This is the stationary half of the contact in one pole of a 63 A circuit breaker. It also leads the arc to the splitter plates.

Millimetres; X forward from the mounting rail's front face, Y up from the rail's middle.

- Carries a silver-alloy tip, 4 (along X) x 5 x 1, centred at X 27, underside at Y 6.95. The moving contact presses on it with 5.6 N and runs forward from there.
- Current arrives by a 3.2 round copper wire, whose rear side lies at X 31.65 from Y 1.1 to 4.2.
- A plastic post of diameter 5.8 stands at X 27.4, Y 2.8. A wall's rear face is at X 27.3, from Y -26 to -4. Side faces are 7.2 apart.
- The arc must leave the tip rearward and enter plates filling X 4.7 to 24.6, Y -21.5 to -2.5, with this part as their front electrode.
- 2,000,000 a year.

One piece has to carry the current, back up the tip and guide the arc. I stamp and bend it from copper strip 7 x 1.21 and plate it with silver. Its 8.5 mm² is slightly more than the wire's 8.0, so it is not the narrowest point.

The strip rises along the wire, then runs rearward under the tip. There it rests on the post, which takes the 5.6 N. Current flows in opposite directions below and above the arc, and the field of this loop drives the arc rearward.

Behind the tip the strip turns down in a bend of 1.5 inside radius, so the arc's foot finds a continuous path. The strip then doubles back under the post and drops as a straight horn to Y -21, along nearly the whole height of the plates and 1.4 from the first.

The post stops the strip moving down or rearward, and the wall stops it moving forward, so it needs no screw.

CAD program (OpenSCAD, mm):

```openscad
// Fixed contact.

$fn = 96;

STRIP_W = 7;
COIL_R = 5.25;
COIL_WIRE = 3.2;
COIL_X = 38.5;
WELD_X = COIL_X - COIL_R - COIL_WIRE / 2;
FIXED_T = 1.21;
FIXED_R = 1.5;
FIXED_Y = 6.35;
FIXED = [
    [WELD_X - FIXED_T / 2, -1],
    [WELD_X - FIXED_T / 2, FIXED_Y],
    [23.5, FIXED_Y],
    [20, 2.3],
    [26.6, -2],
    [26.6, -21]
];

function unit(v) = v / norm(v);
function left(v) = [-v[1], v[0]];

// Arc round corner b of the path a-b-c, shifted to the left by d
function bend(a, b, c, r, d) =
    let (
        u = unit(b - a),
        v = unit(c - b),
        turn = atan2(u[0] * v[1] - u[1] * v[0], u * v),
        s = sign(turn),
        centre = b - u * r * tan(abs(turn) / 2) + left(u) * s * r,
        start = atan2(u[1], u[0]) - s * 90,
        n = ceil($fn * abs(turn) / 360)
    )
    [for (k = [0 : n])
        let (angle = start + turn * k / n)
        centre + (r - s * d) * [cos(angle), sin(angle)]];

// One face of the strip, at d to the left of its centre line
function side(path, r, d) =
    let (n = len(path))
    concat(
        [path[0] + d * left(unit(path[1] - path[0]))],
        [for (i = [1 : n - 2])
            each bend(path[i - 1], path[i], path[i + 1], r, d)],
        [path[n - 1] + d * left(unit(path[n - 1] - path[n - 2]))]
    );

// Bent strip; radius is that of the inside of the bends
module strip(path, thickness, radius, width) {
    r = radius + thickness / 2;
    a = side(path, r, thickness / 2);
    b = side(path, r, -thickness / 2);
    linear_extrude(height = width, center = true)
        polygon(concat(a, [for (i = [len(b) - 1 : -1 : 0]) b[i]]));
}

strip(FIXED, FIXED_T, FIXED_R, STRIP_W);
```
